The forearm of an inspection robot needs its middle piece, between an elbow casting and a wrist sleeve. Lengths are in mm from the elbow end, and angles from the side where a cable conduit runs, anticlockwise as seen from the wrist.
- The piece spans 325 between two shoulders, both 78 across.
- Each neighbour has a spigot 72.3 across and 21 long. Epoxy will be used there, with six M4 countersunk screws to hold the parts while it cures, 10.5 from each end, at 25° and every 60° on.
- Two conduit clips sit at 42 and 296. Each has M3 screws at ±28° and a cable nozzle, 8.5 across, at 0°.
- Cables run inside.
- Bending reaches 217 N m at the elbow end.
- It should be light; 100 a year.

Drawn tube of 6061-T6 is nearly the finished part. At 78 outside and 72 inside it needs only its ends bored and its holes made, and it matches the neighbours' shoulders.

The ends are bored to 72.38 for 22 mm. That leaves 0.04 all round for epoxy, and 1 mm beyond the spigot. The wall there is 2.8 mm, just enough to sink an M4 head of 2.5. Bending gives 217,000 / 12,040 mm³ = 18 MPa in that wall. Even three times as much beside a hole is far below yield.

In the middle the wall is 3 mm, which gives the clips' M3 screws six turns of thread with no inserts. A 9 mm hole under each clip takes its nozzle, and the head's cable can leave through the first. The second hole ends 2.5 mm short of the bored seat.

The part in build123d (millimetres):

```python
"""Forearm tube.

z runs from the elbow to the wrist, and the elbow end lies at z = 62. The conduit's side is 65 degrees from x, toward y.
"""

import math
from build123d import *

def both(size, middle=0):
    return (middle - size, middle + size)


PITCH = {2.5: 0.45, 3: 0.5, 4: 0.7, 5: 0.8, 6: 1, 8: 1.25, 10: 1.5, 20: 1.5, 22: 1.5, 118: 1}
CLEARANCE = {2.5: 2.9, 3: 3.4, 4: 4.5, 5: 5.5, 6: 6.6, 8: 9, 10: 11}
SUNK_HEAD = 2.24  # ISO 10642, times the thread
LEAD = -0.5  # lead-in chamfer; in an outline a third number is a radius, or a chamfer if negative
FORE_TUBE = (78, 72)
FORE_TUBE_FROM = 62
FORE_TUBE_TO = 387
FORE_SPIGOT = (72.3, 21)
CONDUIT_TILT = 25
CLIP_AT = (104, 358)


def sin(degrees):
    return math.sin(math.radians(degrees))


def tan(degrees):
    return math.tan(math.radians(degrees))


def outline(corners):
    """A face through corners (x, y), (x, y, radius) or (x, y, -chamfer)."""
    points, edges, ends = [Vector(*c[:2]) for c in corners], [], []
    for k, corner in enumerate(corners):
        at, size = points[k], corner[2] if len(corner) > 2 else 0
        back, on = (points[k - 1] - at).normalized(), (points[(k + 1) % len(points)] - at).normalized()
        half = back.get_angle(on) / 2
        reach = size / tan(half) if size > 0 else -size
        start, end = at + back * reach, at + on * reach
        if size > 0:
            edges.append(Edge.make_three_point_arc(start, at + (back + on).normalized() * (size / sin(half) - size), end))
        elif size < 0:
            edges.append(Edge.make_line(start, end))
        ends.append((start, end))
    edges += [Edge.make_line(a[1], b[0]) for a, b in zip(ends, ends[1:] + ends[:1]) if (a[1] - b[0]).length > 1e-6]
    face = Face(Wire(edges))
    return face if face.normal_at().Z > 0 else Face(Wire(edges[::-1])) if Face(Wire(edges[::-1])).normal_at().Z > 0 else -face


def spun(corners):
    """The solid that an outline (radius, z) sweeps round the z axis."""
    return Solid.revolve(Plane.XZ * outline(corners), 360, Axis.Z)


def ring(bore, outside, z0, z1):
    return spun([(bore / 2, z0), (outside / 2, z0), (outside / 2, z1), (bore / 2, z1)])


def hole(d, depth):
    add(ring(0, d, -depth, 0.1), mode=Mode.SUBTRACT)


def tapped(thread, depth, through=False, pitches=3):
    """A blind one is drilled so many pitches deeper than its thread."""
    hole(thread, depth)
    if not through:
        hole(thread - PITCH[thread], depth + pitches * PITCH[thread])


def countersunk(thread, depth):
    head, shank = SUNK_HEAD * thread / 2, CLEARANCE[thread] / 2
    add(spun([(0, 0.1), (head + 0.1, 0.1), (shank, shank - head), (shank, -depth), (0, -depth)]), mode=Mode.SUBTRACT)


def circle_of(pcd, count, z, start=0):
    """Places on a bolt circle, each with its z axis along the circle's."""
    return [Rot(0, 0, start + 360 * k / count) * Pos(pcd / 2, 0, z) for k in range(count)]


def radially(d, count, z, start=0):
    """Places round a cylinder, each with its z axis pointing outward."""
    return [at * Rot(0, 90, 0) for at in circle_of(d, count, z, start)]


def tube_screws(d, start, spigot):
    return radially(d, 6, start + spigot[1] / 2, 30)


def link_tube(tube, spigot, start, end):
    r, bore, seat, depth = tube[0] / 2, tube[1] / 2, spigot[0] / 2 + 0.04, spigot[1] + 1
    with BuildPart() as link:
        add(spun([(r, start, LEAD), (r, end, LEAD), (seat, end, LEAD), (seat, end - depth), (bore, end - depth - 1), (bore, start + depth + 1), (seat, start + depth), (seat, start, LEAD)]))
        with Locations(*tube_screws(tube[0], start, spigot), *tube_screws(tube[0], end - spigot[1], spigot)):
            countersunk(4, 6)
    return link.part


def clip_places():
    """On the forearm's axis, x toward the conduit."""
    return [Pos(0, 0, s) * Rot(0, 0, 90 - CONDUIT_TILT) for s in CLIP_AT]


def clip_screws(r):
    return [Rot(0, 0, a) * Pos(r, 0, 0) * Rot(0, 90, 0) for a in both(28)]


plain = link_tube(FORE_TUBE, FORE_SPIGOT, FORE_TUBE_FROM, FORE_TUBE_TO)
with BuildPart() as tube:
    add(plain)
    with Locations(*[at * spot for at in clip_places() for spot in clip_screws(FORE_TUBE[0] / 2)]):
        tapped(3, 5, through=True)
    with Locations(*[at * Pos(FORE_TUBE[0] / 2, 0, 0) * Rot(0, 90, 0) for at in clip_places()]):
        hole(9, 6)  # for the clips' nozzles; the head's cable leaves through the first

result = tube.part
```
